An air cylinder's rod has to push and pull a syringe slide without steering it. Design the arm between the two.

It hangs from the underside of a plate 46 mm wide, held by M3 screws at 18.5 mm each side of the centre line; 6.5 mm of each screw enters this part.

A rail 9 mm wide and its carriage, 20 mm wide and reaching 10 mm below the plate, must pass through on the centre line.

The rod's axis is 48 mm below the plate. The rod ends in a spigot 9 mm across and 8.1 mm long, between a 13 mm hexagon and an 18 mm washer. It must be free to shift 0.75 mm any way sideways, with about 0.1 mm of end play.

Force: 52 N either way, 104 N if a regulator fails, more than once a second at the fastest. 60 a year.

The spigot sets two sizes at once. A thickness of 8 mm leaves 0.1 mm of end play, and a 10.5 mm hole gives 0.75 mm of float, so the rail alone guides the slide.

The rest is a flat arm, 46 mm wide and 57 high, milled from 6061-T6 and anodised. It ends 3.75 mm below the hole.

A notch 22 mm wide and 13 deep lets the carriage through with 1 mm at each side and 3 below. Its inner corners have a 3 mm radius, for the cutter and against cracks.

The notch leaves two legs 12 mm wide. At the plate 104 N on a 48 mm lever is 5 N m, which gives about 20 MPa in them. The two M3 screws sit 4 mm from the edge the arm tips about, so each sees some 620 N. Their threads are 7.5 mm deep. Each side also has an M3 thread, 22 mm down.

The part in CadQuery (millimetres):

```python
"""Rod bracket."""

import cadquery as cq

TAP_DRILL = {3: 2.5, 4: 3.3, 5: 4.2, 6: 5.0, 8: 6.8}
PITCH = {3: 0.5, 4: 0.7, 5: 0.8, 6: 1.0, 8: 1.25}
LEAD = 0.4  # lead-in of bores and shaft ends
PIVOT_N = -54
BLOCK_FACE = 12
CYLINDER_N = -80
COUPLER_SPIGOT = 9
COUPLER_FLOAT = 0.75
GUIDE_H = 10
SLIDE_PLATE = (46, 82, 7)
ROW_X = 18.5
BRACKET_T = 8
BRACKET_H = 57
BRACKET_SIDE_HOLE = 22
BRACKET_SIDE_THREAD = 6
BRACKET_NOTCH, BRACKET_NOTCH_R = (22, 13), 3  # rail and carriage pass through it
SLIDE_PLATE_N = PIVOT_N + BLOCK_FACE + GUIDE_H


def tap(body, face, points, size, depth):
    """A blind thread, with the drilled hole below it."""
    return (
        body.copyWorkplane(face)
        .pushPoints(points)
        .hole(size, depth)
        .copyWorkplane(face)
        .pushPoints(points)
        .hole(TAP_DRILL[size], depth + 2 * PITCH[size])
    )


notch = (
    cq.Workplane("XY")
    .box(BRACKET_NOTCH[0], BRACKET_T, 2 * BRACKET_NOTCH[1])
    .edges("|Y")
    .fillet(BRACKET_NOTCH_R)
)
bracket = (
    cq.Workplane("XY", origin=(0, 0, -BRACKET_H / 2))
    .box(SLIDE_PLATE[0], BRACKET_T, BRACKET_H)
    .cut(notch)
)

bore = COUPLER_SPIGOT + 2 * COUPLER_FLOAT
bracket = (
    bracket.copyWorkplane(
        cq.Workplane("ZX", origin=(0, BRACKET_T / 2, CYLINDER_N - SLIDE_PLATE_N))
    )
    .pushPoints([(0, 0)])
    .cskHole(bore, bore + 2 * LEAD, 90)
)

bracket = tap(bracket, cq.Workplane("XY"), [(-ROW_X, 0), (ROW_X, 0)], 3, 7.5)
for plane, x in (("YZ", SLIDE_PLATE[0] / 2), ("ZY", -SLIDE_PLATE[0] / 2)):
    side = cq.Workplane(plane, origin=(x, 0, -BRACKET_SIDE_HOLE))
    bracket = tap(bracket, side, [(0, 0)], 3, BRACKET_SIDE_THREAD)

result = bracket
```
